A spill tray lies in the bottom of our chemical cabinet and has to keep in 16.3 L of dilute HF or HCl at up to 60 °C. This part closes its front and, turned round, its rear: 80 a year.

The tray's floor is a PP sheet of 1160 x 946 mm. A rebate 12.2 mm wide runs round its edge, with its bottom 11 mm below the sheet's top; take that bottom as datum. Beside this wall the sloping floor lies between 4 and 11 mm above it.

Two PP side walls, 12 mm thick and 63 mm high, join this one at its ends, flush with the ends of the floor. They are 928 mm long, while the inner faces of front and rear walls are to be 922 mm apart.

Drip edges on the cabinet's panels pass over the rim and can sink to 65 mm. A tray filled to the rim pushes on the wall with 20 N at most. All joints must be tight.

What matters here is a tight joint at floor and corners, since the load is slight. PP can be hot-gas welded to the floor and side walls and resists both acids. The wall is routed from 12 mm sheet, which fits the floor's rebate with 0.2 mm of play.

It is 1,160 mm long, like the floor, and 63 mm high. That keeps the rim 2 mm below the lowest drip edge and 52 mm above the highest part of the floor. Over 1,136 x 922 mm, those 52 mm hold 54 L, well above the 16.3 asked for.

Each end has a rebate on the inner face, 3 mm deep and 12.2 mm wide. The side walls are 6 mm longer than the space between the walls, so they drop into these rebates and stand in place for welding.

With liquid at the rim, the foot bends with less than 0.02 MPa.

CAD program (FreeCAD, mm):

```python
"""Sump long wall. The origin is the middle of its outer face, and z points into the tray.
y points up: the bottom of the floor's rebate, from which the brief measures, is y = -31.5."""

import FreeCAD as App
import Part
from FreeCAD import Vector

SHEET = 12
HOUSING, HOUSING_PLAY, HOUSING_R = 3, 0.2, 4  # the grooves and rebates that locate welded plates
SUMP_W = 1160
SUMP_H = 60


def slab(width, height, z0=0, z1=SHEET, at=(0, 0)):
    corner = Vector(at[0] - width / 2, at[1] - height / 2, z0)
    return Part.makeBox(width, height, z1 - z0, corner)


# A housing is longer than its plate by the corners that the cutter leaves.
housing_width = SHEET + 2 * HOUSING_PLAY
housing_height = SUMP_H + HOUSING + 2 * HOUSING_R

# Rebates at both ends of the plate.
rebates = [
    slab(housing_width, housing_height, SHEET - HOUSING, SHEET, (side * (SUMP_W - SHEET) / 2, 0))
    for side in (-1, 1)
]

piece = slab(SUMP_W, SUMP_H + HOUSING).cut(rebates)

result = piece.removeSplitter()
Part.show(result)
```
